Live copper bars at 400 V have to be held 36.5 mm in front of an earthed steel plate. Each support takes an M6 screw at either end, on one axis, in threaded brass inserts 7 mm thick and 10 mm long. The next bar is 35 mm to the side. A surge may reach 8 kV, and dust calls for at least 6.3 mm along the surface. In an 8 kA fault the bars push each other sideways, with up to 200 N on a support. The cabinet has three such supports, so the yearly number is 1,800.

The piece must insulate, stay stiff beside warm copper and hold two threads. BMC, a glass-filled thermoset, does all this. It is compression moulded round the two brass inserts in a split mould.

The body is 36.5 mm long. Its ends are 18 mm across, which leaves 5.5 mm of wall round each insert. The inserts stay 16.5 mm apart inside.

Between the ends the body narrows to 13 mm, and at mid-length it widens again to 19 mm. This makes the way along the surface longer than the height itself, several times the 6.3 mm required, and breaks up a film of dust.

The fault's 200 N acts at the bar, 26.5 mm above the narrow section next to the plate. There it bends with 5,300 N mm / 216 mm³ = 25 MPa, which BMC carries.

CAD program (FreeCAD, mm):

```python
"""Insulator. A brass insert in each end; a shed at mid-length lengthens the creepage."""

import math

import FreeCAD as App
import Part
from FreeCAD import Vector

PLATE_Y = -15
SWITCH_Y = -96.5
POLE_D = 68
COVER_D = 7
DECK_PITCH = POLE_D + COVER_D
DECK_Y = (SWITCH_Y + DECK_PITCH / 2, SWITCH_Y - DECK_PITCH / 2)  # I mains, II generator
BAR_T = 5
BAR_Y = DECK_Y[0] + BAR_T / 2  # front face
INSULATOR_H = PLATE_Y - BAR_Y - BAR_T


def outline(points):
    """A polygon; a corner given as (x, y, radius) is rounded."""
    corners = [Vector(p[0], 0, p[1]) for p in points]
    bends = []  # the points of each corner's arc, or the sharp corner alone
    for i, p in enumerate(points):
        corner = corners[i]
        if len(p) == 2:
            bends.append([corner])
            continue
        radius = p[2]
        a = (corners[i - 1] - corner).normalize()
        b = (corners[(i + 1) % len(corners)] - corner).normalize()
        half = a.getAngle(b) / 2
        length = radius / math.tan(half)
        middle = corner + (a + b).normalize() * (radius / math.sin(half) - radius)
        bends.append([corner + a * length, middle, corner + b * length])
    edges = []
    for i, bend in enumerate(bends):
        edges.append(Part.LineSegment(bends[i - 1][-1], bend[0]).toShape())
        if len(bend) == 3:
            edges.append(Part.Arc(*bend).toShape())
    return Part.Face(Part.Wire(edges))


def turned(profile):
    """Revolves (radius, z) points about z."""
    return outline(profile).revolve(Vector(0, 0, 0), Vector(0, 0, 1), 360)


h = INSULATOR_H
foot = [(0, 10), (3.5, 10), (3.5, 0), (9, 0), (9, 12, 1), (6.5, 12.5, 1), (6.5, 16, 1), (9.5, 16.5, 0.8)]
insulator = turned(foot + [(p[0], h - p[1], *p[2:]) for p in reversed(foot)])

result = insulator
Part.show(result)
```
